Front housing of a compressor's controller. It holds keypad, display and circuit board on a 1.5 mm sheet panel.

Places are across and up from the centre of the panel's 196 × 108 mm opening; depths are from the panel's front face.

- Panel: 4 mm holes at (±112, ±45). Tapping screws, 3.5 × 13 mm, come from behind through 4 mm of panel and rear cover.
- Keypad: self-adhesive, 202 × 105 mm, 0.8 mm thick, 2 mm over its keys; its tail leaves at (60, −13).
- Display: its 95 × 54 mm window is centred at (−37, 9) and stands 3 mm proud of a 105 × 64 mm body that is centred at (−37, 6) and glued from behind.
- Board: 184 × 96 mm, holes at (±86, ±42), front face 4 mm behind the datum face. Tapping screws, 2.9 × 9.5 mm, hold it through its 1.6 mm thickness.
- To the right, a 46 mm disc is centred at 191.5 mm.
- It must be self-extinguishing and stand finger pressure, wood dust and a 40 °C room.
- We need 1,500 a year.

Three units and a panel meet in this housing, so I mould it in one piece with all its seats and screw bosses. ABS V0 gives the self-extinguishing shell. Every feature lies along the mould's opening direction, so two mould halves are enough.

- **Shell.** Walls are 2.5 mm, but the slopes at the left and right ends thin to 2.0 mm next to the foot. The foot, 312 × 172 mm, covers the panel's opening and screw holes, and the sides slope in to a 230 × 126 mm front, 18 mm out. Two shallow curved grooves run down the shell, interrupted by the keypad.
- **Keypad recess.** It is 1.5 mm deep with 0.3 mm of play all round. The keypad's sheet lies 0.7 mm below the rim, and its keys stand 0.5 mm proud.
- **Panel bosses.** Four bosses end on the panel and take the screws from behind.
- **Board bosses.** These reach through the opening to 4 mm behind the panel's face. They are cored from the front, where the keypad hides the holes, so the thin mould pin for each screw hole is only 8.5 mm long.

CAD program (FreeCAD, mm):

```python
"""Bezel."""

import math
import FreeCAD as App
import Part
from FreeCAD import Vector

DRAFT = 1.5
BEZEL, BEZEL_TOP, BEZEL_H, BEZEL_RIM, BEZEL_WALL = (312, 172), (230, 126), 18, 4, 2.5
BEZEL_SEAMS, SEAM_W, SEAM_DEEP = ((-119, -86), (42, 14)), 1, 0.6  # each arc's place at the edges and in the middle
KEYPAD, SCREEN, SCREEN_AT = (202, 105), (95, 54), (-37, 9)
KEYPAD_Z, KEYPAD_TAIL = BEZEL_H - 1.5, (60, -13)
BEZEL_BOSSES = [(u, v) for u in (-112, 112) for v in (-45, 45)]
BOARD_Z = -4
BOSS_CORE = 4.5
BOARD_HOLES = [(u, v) for u in (-86, 86) for v in (-42, 42)]


def window(at, w, h, r, z):
    """The wire of a rounded rectangle, centred on a point at height z."""
    x0, x1 = at[0] - w / 2, at[0] + w / 2
    y0, y1 = at[1] - h / 2, at[1] + h / 2
    k = r * (1 - math.sqrt(0.5))

    def line(xa, ya, xb, yb):
        return Part.LineSegment(Vector(xa, ya, z), Vector(xb, yb, z)).toShape()

    def arc(xa, ya, xm, ym, xb, yb):
        return Part.Arc(Vector(xa, ya, z), Vector(xm, ym, z), Vector(xb, yb, z)).toShape()

    return Part.Wire([
        line(x0 + r, y0, x1 - r, y0),
        arc(x1 - r, y0, x1 - k, y0 + k, x1, y0 + r),
        line(x1, y0 + r, x1, y1 - r),
        arc(x1, y1 - r, x1 - k, y1 - k, x1 - r, y1),
        line(x1 - r, y1, x0 + r, y1),
        arc(x0 + r, y1, x0 + k, y1 - k, x0, y1 - r),
        line(x0, y1 - r, x0, y0 + r),
        arc(x0, y0 + r, x0 + k, y0 + k, x0 + r, y0),
    ])


def pull(wire, start, end):
    """Extrudes a flat wire at height start along z."""
    return Part.Face(wire).extrude(Vector(0, 0, end - start))


def drafted(w, h, root, tip, r, draft=DRAFT):
    """A cast block along z that has these sizes at its tip and grows toward its root."""
    grow = abs(tip - root) * math.tan(math.radians(draft))
    return Part.makeLoft([window((0, 0), w + 2 * g, h + 2 * g, r + g, z) for z, g in ((tip, 0), (root, grow))], True, True)


def seam(edge, middle, z):
    """The wire of a round-ended slot along the arc from edge to edge."""
    end, half = BEZEL[1] / 2, SEAM_W / 2
    cx = (edge**2 + end**2 - middle**2) / (2 * (edge - middle))
    radius, side = abs(middle - cx), math.copysign(1, middle - cx)
    angle = math.atan2(end, side * (edge - cx))

    def at(r, a):
        return Vector(cx + side * r * math.cos(a), r * math.sin(a), z)

    outer, inner = radius + half, radius - half
    tip_x = edge - side * half * math.sin(angle)
    tip_y = end + half * math.cos(angle)
    arcs = [
        Part.Arc(at(outer, -angle), at(outer, 0), at(outer, angle)),
        Part.Arc(at(outer, angle), Vector(tip_x, tip_y, z), at(inner, angle)),
        Part.Arc(at(inner, angle), at(inner, 0), at(inner, -angle)),
        Part.Arc(at(inner, -angle), Vector(tip_x, -tip_y, z), at(outer, -angle)),
    ]
    return Part.Wire([arc.toShape() for arc in arcs])


def bezel_body(wall):
    steps = ((0, BEZEL, 0), (BEZEL_RIM - wall / 2, BEZEL, 0.3), (BEZEL_H - wall, BEZEL_TOP, -1.6 * wall))
    body = Part.makeLoft([window((0, 0), w - 2 * wall - less, h - 2 * wall - less, 6 - wall, z) for z, (w, h), less in steps], True, True)
    edges = [e for z, *_ in steps[1:] for e in body.Edges if abs(e.CenterOfMass.z - z) < 0.1]
    return body.makeFillet(1.5 * BEZEL_WALL - wall, edges)


def bezel_outside():
    body = bezel_body(0)
    lowered = body.translated(Vector(0, 0, -SEAM_DEEP))
    for edge, middle in BEZEL_SEAMS:
        groove = pull(seam(edge, middle, BEZEL_RIM + 0.5), BEZEL_RIM + 0.5, BEZEL_H)
        body = body.cut(groove.cut(lowered))
    return body.cut(pull(window((0, 0), KEYPAD[0] + 0.6, KEYPAD[1] + 0.6, 1, KEYPAD_Z), KEYPAD_Z, BEZEL_H))


under = KEYPAD_Z - BEZEL_WALL
inner_top = BEZEL_H - BEZEL_WALL
bezel = bezel_outside().cut(bezel_body(BEZEL_WALL))

# the keypad's floor, blended into the roof around it
bezel = bezel.fuse(drafted(KEYPAD[0] + 4, KEYPAD[1] + 4, KEYPAD_Z, under, 2))
floor_seam = [
    e for e in bezel.Edges
    if e.BoundBox.ZMin > inner_top - 0.01 and e.BoundBox.ZMax < inner_top + 0.01
    and abs(e.CenterOfMass.x) < KEYPAD[0] / 2 + 3 and abs(e.CenterOfMass.y) < KEYPAD[1] / 2 + 3
]
bezel = bezel.makeFillet(BEZEL_WALL / 2, floor_seam)

w, h = SCREEN[0] + 0.6, SCREEN[1] + 0.6
bezel = bezel.cut(Part.makeBox(w, h, BEZEL_H - under, Vector(SCREEN_AT[0] - w / 2, SCREEN_AT[1] - h / 2, under)))
bezel = bezel.cut(pull(window(KEYPAD_TAIL, 4, 14, 1, under), under, BEZEL_H))  # for the keypad's tail

for places, foot, top, pilot in ((BEZEL_BOSSES, 0, BEZEL_H - 2, 2.8), (BOARD_HOLES, BOARD_Z, under + 0.5, 2.3)):
    for u, v in places:
        at = Vector(u, v, foot)
        bezel = bezel.fuse(Part.makeCone(1.2 * pilot, 1.2 * pilot + 0.3, top - foot, at))
        boss_seam = [
            e for e in bezel.Edges
            if e.BoundBox.ZMin > under - 1 and math.hypot(e.CenterOfMass.x - u, e.CenterOfMass.y - v) < 4
        ]
        bezel = bezel.makeFillet(BEZEL_WALL / 4, boss_seam)
        bezel = bezel.cut(Part.makeCone(pilot / 2 + 0.06, pilot / 2 - 0.11, top - 0.3 - foot, at))

for u, v in BOARD_HOLES:  # the board's bosses are cored from the front, under the keypad
    bezel = bezel.cut(Part.makeCone(1.5, 1.7, KEYPAD_Z - BOSS_CORE, Vector(u, v, BOSS_CORE)))

result = bezel
Part.show(result)
```
